- Lifts a quarter of a 1.33 kg drone. It turns clockwise seen from above.
- Thrust 7.6 N at 7,900 rpm for no more than 0.12 N m.
- Diameter 254 mm, pitch 114 mm.
- Datum: the motor's seat, z = 0, 12 mm across.
- A left-handed M6 stud stands on the axis up to z = 12.5.
- A domed aluminium nut belongs to the propeller. Its knurled shank is 8.6 mm across from z = 4 to 13 and 7.8 mm up to z = 15, where a 10.6 mm dome begins.
- Fitted and removed by hand; must not loosen in flight.
- The motor freewheels to slow down, since braking could unscrew the propeller.
- Used outdoors, with strikes on grass.
- 20,000 a year.

Two blades and a hub in one shot of glass-filled polyamide: stiff enough to hold the pitch, and cheap to replace after a strike.

The hub is moulded round the nut's knurl, and the narrower top of the shank keys it lengthways. Drag turns the propeller back against its clockwise motor, which tightens a left-handed thread. Below the nut a 7 mm bore clears the stud, so the hub's underside sits on the motor. The hub is 16 mm across and narrows to 11.6 mm under the dome.

The blades have flat undersides and follow the full 114 mm pitch from 60 mm radius outward. Further in the angle eases off, to blend into the hub. The blade is widest near 34 mm radius. It thins from 3.8 mm at the hub to 1.4 mm at the tip, since bending grows inward. Both edges keep a 0.9 mm land so that the melt fills them. Each propeller is then balanced by sanding the heavier blade.

CAD program (FreeCAD, mm):

```python
"""Clockwise propeller."""

import math
import FreeCAD as App
import Part
from FreeCAD import Vector

DRAFT = 1  # of moulded walls that name no other
PROP_R, PROP_PITCH = 127, 114
BLADE_LAND = 0.9  # the blades' edges are blunt so that the mould fills
HUB_D, HUB_WIDEST, HUB_H, HUB_TOP_D, HUB_BORE = 16, 4.5, 15, 11.6, 7
BLADE = [(4, 5.5, 5.5, 4.5, 4, 0), (10, 7, 7, 4.7, 3.8, 0.08), (18, 10, 12, 6, 3.2, 0.38), (26, 11.6, 17.5, 7.9, 2.8, 0.62), (34, 12, 19.5, 9, 2.6, 0.8), (46, 11.4, 17.2, 9.4, 2.5, 0.97),
         (60, 10.3, 14.4, 9.5, 2.4, 1), (76, 9, 11.8, 9.5, 2.2, 1), (92, 7.8, 9.6, 9.5, 2, 1), (106, 6.7, 7.8, 9.5, 1.8, 1), (118, 5.7, 6.4, 9.5, 1.6, 1), (PROP_R, 4.4, 5, 9.5, 1.4, 1)]
AEROFOIL = [(0, 0), (0.06, 0.48), (0.16, 0.84), (0.32, 1), (0.55, 0.84), (0.8, 0.43), (1, 0)]  # share of the chord, share of the crown
NUT_D = 8.6
NUT_Z = 4
NUT_GROOVE_D = 7.8
NUT_GROOVE_W = 2
Z_AXIS = Vector(0, 0, 1)


def slope(height, angle=DRAFT):
    return height * math.tan(math.radians(angle))


def spun(*points):
    """The half section of a round piece, from (radius, height) points."""
    corners = [Vector(radius, 0, height) for radius, height in points]
    return Part.Face(Part.makePolygon(corners + corners[:1]))


def blade_chord(row, hand):
    """The middles of the trailing and the leading edge at one radius."""
    radius, lead, trail, height, _, share = row
    rise = math.tan(share * math.atan(PROP_PITCH / (2 * math.pi * radius)))
    return Vector(radius, -hand * trail, height - trail * rise), Vector(radius, hand * lead, height + lead * rise)


def blade_section(row, hand):
    """A flat-bottomed aerofoil with a narrow land at each edge."""
    trail, lead = blade_chord(row, hand)
    land, crown = Vector(0, 0, BLADE_LAND / 2), row[4] - BLADE_LAND
    back = [lead + (trail - lead) * along + land + Vector(0, 0, crown * high) for along, high in AEROFOIL]
    curve = Part.BSplineCurve()
    curve.interpolate(Points=back, Parameters=[along**0.7 for along, _ in AEROFOIL])
    return Part.Wire([curve.toShape(), *Part.makePolygon([trail + land, trail - land, lead - land, lead + land]).Edges])


def hub_section():
    """The half section of the hub; its side arc leaves the widest point at the draft angle."""
    widest, top = Vector(HUB_D / 2, 0, HUB_WIDEST), Vector(HUB_TOP_D / 2, 0, HUB_H)
    inward = Vector(-1, 0, -slope(1)).normalize()
    chord = top - widest
    radius = chord.dot(chord) / (2 * chord.dot(inward))
    centre = widest + inward * radius
    middle = centre + ((widest + top) * 0.5 - centre).normalize() * radius
    outline = Part.makePolygon([top, Vector(0, 0, HUB_H), Vector(0, 0, 0), Vector(HUB_D / 2 - slope(HUB_WIDEST, 3), 0, 0), widest])
    return Part.Face(Part.Wire([*outline.Edges, Part.Arc(widest, middle, top).toShape()]))


def propeller(hand):
    hub = hub_section().revolve(Vector(0, 0, 0), Z_AXIS, 360)
    blade = Part.makeLoft([blade_section(row, hand) for row in BLADE], True, False, False, 8)
    prop = hub.multiFuse([blade, blade.rotated(Vector(0, 0, 0), Z_AXIS, 180)])
    prop = prop.cut(Part.makeCone(HUB_BORE / 2 + slope(NUT_Z), HUB_BORE / 2, NUT_Z))
    nut = spun((0, NUT_Z), *nut_shank(), (0, HUB_H)).revolve(Vector(0, 0, 0), Z_AXIS, 360)
    return prop.cut(nut)


def make_propeller_cw():
    return propeller(-1)


def nut_shank():
    """The knurled shank that the propeller's hub is moulded round, with the groove that keys it."""
    return [(NUT_D / 2, NUT_Z), (NUT_D / 2, HUB_H - NUT_GROOVE_W), (NUT_GROOVE_D / 2, HUB_H - NUT_GROOVE_W), (NUT_GROOVE_D / 2, HUB_H)]


result = make_propeller_cw()
Part.show(result)
```
